- Right half of a toy dinosaur's folding tail. Upright, the tail props the 680 g car when it stands on end; folded back 90 degrees, it fits the parcel.
- Datum: mid-plane, y from the rear axle (rearwards), z from the floor, in mm.
- Hinge: 3 mm pin, 24 long, at y 22, z 104.5, through a body block 13.6 wide with its top at z 111.9.
- An O-ring, 5 bore and 2 cord, sits round the pin beside the block. Squeezed by a fifth, it holds the tail where a hand leaves it.
- Upright stop: a pad on the deck at z 97, 10.4 from the mid-plane, y 17.
- Left half: meets at the mid-plane. Its two 5.4 mm bosses stand 1.2 proud at (y 25.4, z 120) and (24.6, 139), for 2.6 x 8 screws from the right.
- Soft tip: starts at z 152. Its plug, 6 deep, has a side slot from z 149.6 to 152, open to 7 from the mid-plane.
- The floor pushes the rear ridge with 0.5 N near z 160, more on landing.
- 60,000 a year.

At rest the prop load is small: 0.5 N x 55 mm = 28 N mm about the hinge, taken by the flat foot at z 97 where it stands on the deck pad. Landings are harder and need testing, so the half is a tough ABS shell with 1.5 mm walls. It is injection moulded in a two-plate mould that parts at the seam.

Behind the hinge the root is rounded to 7.5 mm, so the tail can swing back. A step 1.6 mm from the block squeezes the 2 mm ring by 20%, and a 5 mm stub centres it. The pin's bore is blind, so the two halves trap the pin.

The left half's bosses enter 5.5 mm recesses and line up the seam. The screws sit in wells, through 2.9 mm holes. At the top a tongue reaches into the tip's slot, so closing the halves holds the tip without glue.

The part in FreeCAD (millimetres):

```python
"""Right tail."""

import math
import FreeCAD as App
import Part
from FreeCAD import Vector

THIN = 1.5
DRAFT, PIN_DRAFT = 0.8, 0.6
SIDES = (1, -1)
SEAM_W, SEAM_DEPTH, ETCH = 0.8, 0.25, 0.2  # engraved panel lines; those across a mould's pull are only ETCH deep
CLEAR_D = 2.9
BOSS_D = 5.4
WELL_D = 6.2
PIN_D = 3
LIP_PLAY = 0.1
SPIGOT_H = 1.2
RING_BORE = 5
RING_GAP = 1.6
TAIL_Y = 22
TAIL_Z = 104.5
LUG_W = 13.6
TAIL = ((92, 10.6, 21, 30, 18), (122, 12.2, 24.6, 30.4, 15.2), (154, 13.6, 24.6, 30, 11), (186, 12, 18.8, 22.6, 5.4), (194.4, 11.8, 16.2, 18.8, 3.2), (197, 13.2, 15, 16, 1.2))
TAIL_ROOT, TAIL_HEEL, NOTCH_W, NOTCH_Z = 97, 7.5, 14.2, 112.4
TAIL_BAND = 124
TIP_Z = 152
TIP_NECK_X = 7
TIP_NECK_H = 2.4
TAIL_FOOT = ((6, 102), (15, 100.6), (15, 96))  # the line round each foot, seen from the front
TAIL_SCREWS, TAIL_PIN_L = ((25.4, 120), (24.6, 139)), 24


def turned(radius, angle):
    return radius * math.cos(math.radians(angle)), radius * math.sin(math.radians(angle))


def slope(angle):
    return math.tan(math.radians(angle))


def both_sides(half):
    """A whole outline from its half on +x."""
    return (*half, *((-p[0], *p[1:]) for p in half[::-1] if p[0]))


def beside(points, by, closed=True):
    """The line that runs at a distance to the left of the given one."""
    points, out = [Vector(*p) for p in points], []
    for k, p in enumerate(points):
        ways = []
        if k or closed:
            ways.append((p - points[k - 1]).normalize())
        if k + 1 < len(points) or closed:
            ways.append((points[(k + 1) % len(points)] - p).normalize())
        middle = (ways[0] + ways[-1]).normalize()
        out.append((p.x - middle.y * by / middle.dot(ways[0]), p.y + middle.x * by / middle.dot(ways[0])))
    return out


def inside(points, by):
    area = sum(a[0] * b[1] - a[1] * b[0] for a, b in zip(points, (*points[1:], points[0])))
    return beside(points, math.copysign(1, area) * by)


def ribbon(line, width=SEAM_W):
    return (*beside(line, width / 2, False), *beside(line, -width / 2, False)[::-1])


def oblong(x, y, length, width):
    return ((x - length / 2, y - width / 2), (x + length / 2, y - width / 2), (x + length / 2, y + width / 2), (x - length / 2, y + width / 2))


def outline(points):
    """A closed polygon as a face."""
    return Part.Face(Part.makePolygon([*points, points[0]]))


def across(points, start, end, draft):
    """A side view (y, z), drawn along x; it narrows on its way."""
    low = [Vector(start, *p) for p in points]
    high = [Vector(end, *p) for p in inside(points, abs(end - start) * slope(draft))]
    sides = [(low[k - 1], low[k], high[k], high[k - 1]) for k in range(len(low))]
    return Part.Solid(Part.Shell([outline(corners) for corners in (low[::-1], high, *sides)]))


def stud(y, z, d, start, end, draft=DRAFT):
    """A round boss or core pin along x, d across at start; with draft it narrows towards its end."""
    high = abs(end - start)
    if draft:
        radii = (d / 2, d / 2 - high * slope(draft))
        post = Part.makeCone(*(radii if end > start else radii[::-1]), high)
    else:
        post = Part.makeCylinder(d / 2, high)
    # the seam faces +y, where the bosses run into the wall
    post.Placement = App.Placement(Vector(min(start, end), y, z), App.Rotation(Vector(1, 1, 1), 120))
    return post


def inset(rings, wall):
    """The points of a loft's sections, each moved inwards until all faces that meet there lie one wall further in."""
    count, last = len(rings[0]), len(rings) - 1
    middles = [sum(ring, Vector()) / count for ring in rings]
    fans = [sum(((a - m).cross(b - m) for a, b in zip(ring, ring[1:] + ring[:1])), Vector()).normalize() for ring, m in zip(rings, middles)]
    hand = math.copysign(1, fans[0].dot(middles[1] - middles[0]))
    moved = []
    for i, ring in enumerate(rings):
        moved.append([])
        for j, p in enumerate(ring):
            normals = [(rings[i + a][j] - p).cross(ring[(j + b) % count] - p).normalize() * (a * b * hand) for a in SIDES if 0 <= i + a <= last for b in SIDES]
            normals += [fans[i] * (hand if i == 0 else -hand)] * (2 if i in (0, last) else 0)
            u, v, w = [sum((n * n.dot(axis) for n in normals), axis * 0.03) for axis in (Vector(1, 0, 0), Vector(0, 1, 0), Vector(0, 0, 1))]
            push = sum(normals, Vector()) * wall
            moved[-1].append(p + Vector(push.dot(v.cross(w)), push.dot(w.cross(u)), push.dot(u.cross(v))) / u.dot(v.cross(w)))
    for i in (0, last):
        middle = sum(moved[i], Vector()) / count
        moved[i] = [p - fans[i] * (p - middle).dot(fans[i]) for p in moved[i]]
    return moved


def tail_skin(wall=0.0):
    """A solid lofted through the tail's rows, one wall inside their surface.
    It is creased at the front, at the rear and along its widest points."""
    rows = [((0, front, z), (0.52 * w, front + 0.44 * (wide - front), z), (w, wide, z), (0.62 * w, wide + 0.66 * (rear - wide), z), (0, rear, z)) for z, front, wide, rear, w in TAIL]
    rings = inset([[Vector(*p) for p in both_sides(row)] for row in (rows[:-2] if wall > 0.5 else rows)], wall)
    count = len(rings[0])
    steps = [sum((ring[(j + 1) % count] - ring[j]).Length for ring in rings) for j in range(count)]
    # the half ends at TIP_Z, so the loft can stop at a flat fourth row
    rings = rings[:4]
    level = sum(p.z for p in rings[-1]) / count
    rings[-1] = [Vector(p.x, p.y, level) for p in rings[-1]]
    sections = []
    for ring in rings:
        edges = []
        for a in range(0, count, 2):
            curve = Part.BSplineCurve()
            curve.interpolate(Points=[ring[a], ring[a + 1], ring[(a + 2) % count]], Parameters=[0.0, steps[a] / (steps[a] + steps[a + 1]), 1.0])
            edges.append(curve.toShape())
        sections.append(Part.Wire(edges))
    return Part.makeLoft(sections, True, False, False, 8)


def tail_root(wall=0.0):
    """The tail's side view at its root: flat where it stands on the deck, and round behind the hinge."""
    heel = [(TAIL_Y + turned(TAIL_HEEL, a)[0], TAIL_Z + turned(TAIL_HEEL, a)[1]) for a in range(-90, -14, 15)]
    return across(inside(((0, TAIL_ROOT), *heel, (31, 108), (45, 120), (45, 220), (0, 220)), wall), 0, 25, PIN_DRAFT)


def tail_notch():
    return across(oblong(TAIL_Y, NOTCH_Z - 20, 60, 40), -1, NOTCH_W / 2, PIN_DRAFT)


def tail_band(z):
    return Part.makeBox(60, 40, SEAM_W, Vector(-30, 0, z)).cut(tail_skin(SEAM_DEPTH))


def tail_foot():
    line = outline([Vector(x, 5, z) for x, z in ribbon(TAIL_FOOT)])
    return line.extrude(Vector(0, 16, 0)).cut(tail_skin(ETCH))


def tip_neck():
    """Where a half reaches into the soft tip's plug; it runs on past TIP_Z, where the half is cut off."""
    return Part.makeBox(20, 40, 40, Vector(TIP_NECK_X, TAIL_Y - 20, TIP_Z - TIP_NECK_H))


def tail_hollow():
    """The room inside a half, around its neck, hinge ring and screw bosses."""
    hollow = tail_skin(THIN).common(tail_root(THIN)).fuse(tail_notch())
    solid_parts = [
        tip_neck(),
        stud(TAIL_Y, TAIL_Z, RING_BORE + 3.4, LUG_W / 2 + RING_GAP, 20, -DRAFT),
        stud(TAIL_Y, TAIL_Z, RING_BORE, LUG_W / 2 + 0.25, 10, 0),
    ]
    solid_parts += [stud(y, z, WELL_D + 2, 0, 20, -PIN_DRAFT) for y, z in TAIL_SCREWS]
    return hollow.cut(solid_parts)


half = tail_skin().cut([tail_band(TAIL_BAND), tail_foot()])
half = half.common(tail_root())
half = half.cut(Part.makeBox(60, 40, 200 - TIP_Z, Vector(-30, 0, TIP_Z)))
half = half.cut(tail_hollow())
half = half.cut(stud(TAIL_Y, TAIL_Z, PIN_D + 0.15, LUG_W / 2, TAIL_PIN_L / 2 + 0.2, PIN_DRAFT))
for y, z in TAIL_SCREWS:
    half = half.cut(stud(y, z, WELL_D - 0.6, SPIGOT_H + THIN, 20, -PIN_DRAFT))
    half = half.cut(stud(y, z, CLEAR_D, -1, 5, 0))
    half = half.cut(stud(y, z, BOSS_D + LIP_PLAY, SPIGOT_H, 0, -8))

result = half.mirror(Vector(0, 0, 0), Vector(1, 0, 0))
Part.show(result)
```
